A servo motor turns a robot's wrist axis through an HTD 8M toothed belt, 20 mm wide, onto a 33-tooth pulley that must run 1.375 times slower. Design the small pulley. From the motor's flange, the spigot ends at 4 mm and the splined shaft (ISO 14, 6 × 21 × 25) at 50 mm. A double-row ball bearing, 40 × 68 × 21 mm, sits in the housing from 37 to 58 mm, and the belt's 22 mm lane lies from 64 to 86 mm. The large pulley has a flange only on the side away from the motor. Peak torque is 35 N m, at up to 3,000 rpm. The pulley is put into the housing from the belt side, and the two then go in through a 96 mm opening. Yearly number: 1,000.

The ratio gives 33 / 1.375 = 24 teeth. The motor's shaft ends 14 mm short of the belt, so it can't carry the belt's pull of 35 / 0.0306 = 1,140 N. The housing's bearing does that, and the shaft only turns the pulley.

The pulley is therefore one piece with its hub, 80 mm long overall. The hub's 40 mm seat runs through the bearing, between a 47 mm collar and a circlip groove on the motor's side, and ends 2 mm from the spigot. About 44 mm of spline engage, which keeps the pressure on the flanks near 6 MPa.

One flange, 2 mm thick on the motor's side, completes the lane with that of the large pulley. The open end lets the belt slip on. C45 bar is turned, the belt grooves are milled and the spline is broached. Bore and bearing seat are ground.

CAD program (CadQuery, mm):

```python
"""A4 motor pulley.

z = 0 is the motor's side of the pulley's flange, 62 mm from the motor's flange; z points away from the motor.
The plate is the housing that holds the bearing.
"""

from math import cos, pi, radians, sin, sqrt
import cadquery as cq

SNUG = 0.005
LEAD_IN = 0.5
BEARING_BORE, BEARING_W = 40, 21  # B3008
CIRCLIP_GROOVE, CIRCLIP_SLOT = 37.5, 1.85  # the groove's diameter and width
SPLINE_TEETH, SPLINE_ROOT, SPLINE_D, SPLINE_W = 6, 21, 25, 5  # ISO 14
BELT_PITCH = 8
BELT_W = 20
BELT_LINE = 0.686
GROOVE_R, GROOVE_DEEP, GROOVE_FLANK, GROOVE_TIP = 2.7, 3.55, 9, 0.9  # ISO 13050 H8M: root radius, depth, flank angle, tip radius
SMALL_TEETH = 24
LANE = BELT_W + 2
PULLEY_FLANGE = 2
PULLEY_W, LANE_STEP = LANE + PULLEY_FLANGE, LANE + 2 * PULLEY_FLANGE
ARM_REAR = -232
A4_BELT = -160
MOTOR_PLATE_T = 16
PLATE_LIP = 3
PULLEY_IN, PULLEY_COLLAR = A4_BELT - LANE_STEP - ARM_REAR, PLATE_LIP + 1  # from the plate to its pulley's flange, and back to the bearing
COLLAR_D = 47


def pulley_d(teeth):
    return round(teeth * BELT_PITCH / pi - 2 * BELT_LINE, 2)


def motor_pulley_blank(start):
    """Its hub runs in the plate's bearing, and reaches back to 2 mm from the motor's spigot."""
    d = pulley_d(SMALL_TEETH)
    hub = BEARING_BORE + 2 * SNUG
    clip = -PULLEY_COLLAR - BEARING_W
    outside = [
        (hub - 2 * LEAD_IN, start),
        (hub, start + LEAD_IN),
        (hub, clip - CIRCLIP_SLOT),
        (CIRCLIP_GROOVE, clip - CIRCLIP_SLOT),
        (CIRCLIP_GROOVE, clip),
        (hub, clip),
        (hub, -PULLEY_COLLAR),
        (COLLAR_D - 2 * LEAD_IN, -PULLEY_COLLAR),
        (COLLAR_D, -PULLEY_COLLAR + LEAD_IN),
        (COLLAR_D, 0),
        (d + 7, 0),
        (d + 7, PULLEY_FLANGE - 0.5),
        (d, PULLEY_FLANGE),
        (d, PULLEY_W - LEAD_IN),
        (d - 2 * LEAD_IN, PULLEY_W),
    ]
    inside = [
        (SPLINE_ROOT + 2 * LEAD_IN, PULLEY_W),
        (SPLINE_ROOT, PULLEY_W - LEAD_IN),
        (SPLINE_ROOT, start + LEAD_IN),
        (SPLINE_ROOT + 2 * LEAD_IN, start),
    ]
    return (
        cq.Workplane("XZ")
        .polyline([(d / 2, z) for d, z in outside + inside])
        .close()
        .revolve(360, (0, 0), (0, 1))
    )


def spline_slots(start):
    """The straight-sided spline of a motor."""
    reach = sqrt((SPLINE_D / 2) ** 2 - (SPLINE_W / 2) ** 2)
    return (
        cq.Workplane("XY", origin=(0, 0, start))
        .polarArray(0.75 * reach, 0, 360, SPLINE_TEETH)
        .rect(reach / 2, SPLINE_W)
        .extrude(PULLEY_W - start)
    )


def groove_side(teeth):
    """One side of a groove that lies on x: its floor, both ends of its flank, and where its rounded tip meets the rim."""
    r = pulley_d(teeth) / 2
    along = cq.Vector(cos(radians(GROOVE_FLANK)), sin(radians(GROOVE_FLANK)), 0)
    aside = cq.Vector(-along.y, along.x, 0)
    foot = cq.Vector(r - GROOVE_DEEP + GROOVE_R, 0, 0) + aside * GROOVE_R
    start = foot + aside * GROOVE_TIP
    flank = along * (sqrt((r - GROOVE_TIP) ** 2 - start.dot(aside) ** 2) - start.dot(along))
    rim = (start + flank).normalized() * (r + 0.01)
    return [(r - GROOVE_DEEP, 0), *((p.x, p.y) for p in (foot, foot + flank, rim))]


def belt_grooves(teeth):
    floor, *one = groove_side(teeth)
    foot, top, rim = one
    other_foot, other_top, other_rim = [(x, -y) for x, y in one]
    groove = (
        cq.Workplane("XY", origin=(0, 0, PULLEY_FLANGE))
        .moveTo(*other_foot)
        .threePointArc(floor, foot)
        .lineTo(*top)
        .radiusArc(rim, -GROOVE_TIP)
        .lineTo(floor[0] + 2 * GROOVE_DEEP, 0)
        .lineTo(*other_rim)
        .radiusArc(other_top, -GROOVE_TIP)
        .close()
        .extrude(LANE)
        .val()
    )
    return cq.Workplane("XY").polarArray(0, 0, 360, teeth).eachpoint(lambda loc: groove.moved(loc))


hub_end = 6 - MOTOR_PLATE_T - PULLEY_IN
result = (
    motor_pulley_blank(hub_end)
    .cut(spline_slots(hub_end))
    .cut(belt_grooves(SMALL_TEETH))
)
```
